Two servo motors on a robot's turning link need a cover against spatter and knocks. In the link's frame, one motor is 180 mm square, stands at (0, 128) and reaches z = 527; the other lies along y at x = 340, z = 410, ends at y = 260 and has corners 114 mm from its axis. The cover stands on a deck at z = 295 with M6 threads at x = ±165, y = −10 and 90, and must stay on the + side of a casting that begins at y = −54. Flat plates will close both its ends, the one at the casting only up to x = 240, as the casting covers the rest. They are screwed to 12 mm square bosses that are welded inside the cover. A group of cables up to 24 mm thick leaves downward between x = 200 and 320, y = −40 and 40. Output is 40 a year.

Since flat plates close the ends, the cover can be one strip bent round both motors. I use 2 mm DC01, laser-cut, rolled at the round corners and folded at the feet.

The strip is 348 mm wide, from y = −50 to 298. Its top lies at z = 541 and leaves 12 mm over the upright motor. The nose is rolled to 131 mm round the lying motor's axis, which leaves 15 mm at that motor's corners. The same radius serves the upper back corner, so the rolls are set once. Below the nose the sheet runs straight back to the deck's level.

Both ends turn inward as feet, each with two holes for the M6 screws. A notch from x = 186 to 336, open toward the casting, lets the cables out below.

CAD program (CadQuery, mm):

```python
"""Shoulder hood."""

from math import radians, tan
import cadquery as cq

H_OFFSET = 340
H_SHOULDER = 410
CLEARANCE = {3: 3.4, 4: 4.5, 5: 5.5, 6: 6.6, 8: 9, 10: 11, 12: 13.5, 16: 18, 20: 22}

H_DECK = 295
HOOD_T, HOOD_R, HOOD_BACK, HOOD_Y = 2, 131, -200, (-50, 298)
HOOD_TOP, HOOD_FRONT = H_SHOULDER + HOOD_R, H_OFFSET + HOOD_R
HOOD_BOLTS = [(x, y) for x in (-165, 165) for y in (-10, 90)]
HOOD_CHIN = 42  # below the lying motor's axis the nose is straight for BOSS_D, to seat a boss, then round for so many degrees, then straight to the underside
BOSS_D = 12


def hood_corners():
    """The hood's side view, counterclockwise from the front end of its underside to the back end."""
    knee = H_SHOULDER - HOOD_R * tan(radians(HOOD_CHIN / 2)) - BOSS_D
    return [
        (HOOD_FRONT - (knee - H_DECK) * tan(radians(HOOD_CHIN)), H_DECK),
        (HOOD_FRONT, knee),
        (HOOD_FRONT, HOOD_TOP),
        (HOOD_BACK, HOOD_TOP),
        (HOOD_BACK, H_DECK),
    ]


# The bent sheet: rolled corners, and tight bends at the underside with one thickness inside
hood = (
    cq.Workplane("XZ", origin=(0, HOOD_Y[1], 0))
    .polyline(hood_corners())
    .close()
    .extrude(HOOD_Y[1] - HOOD_Y[0])
    .edges("|Y and (>X or >Z)")
    .fillet(HOOD_R)
    .edges("|Y and <Z")
    .fillet(2 * HOOD_T)
    .faces("<Y or >Y")
    .shell(-HOOD_T)
)

# The underside is open between its two flanges
opening = (
    cq.Workplane("XY", origin=(0, HOOD_Y[0] - 1, H_DECK - 1))
    .moveTo(-135, 0)
    .lineTo(140, 0)
    .lineTo(140, HOOD_Y[1] - HOOD_Y[0] + 2)
    .lineTo(-135, HOOD_Y[1] - HOOD_Y[0] + 2)
    .close()
    .extrude(HOOD_T + 1)
)

# in its underside: harness and service lines leave here
HOOD_NOTCH = (
    cq.Workplane("XY", origin=(186, HOOD_Y[0] - 20, H_DECK - 1))
    .rect(336 - 186, 56 - (HOOD_Y[0] - 20), centered=False)
    .extrude(HOOD_T + 2)
    .edges("|Z")
    .fillet(12)
)

holes = (
    cq.Workplane("XY", origin=(0, 0, H_DECK - 1))
    .pushPoints(HOOD_BOLTS)
    .circle(CLEARANCE[6] / 2)
    .extrude(HOOD_T + 2)
)

result = hood.cut(opening).cut(HOOD_NOTCH).cut(holes)
```
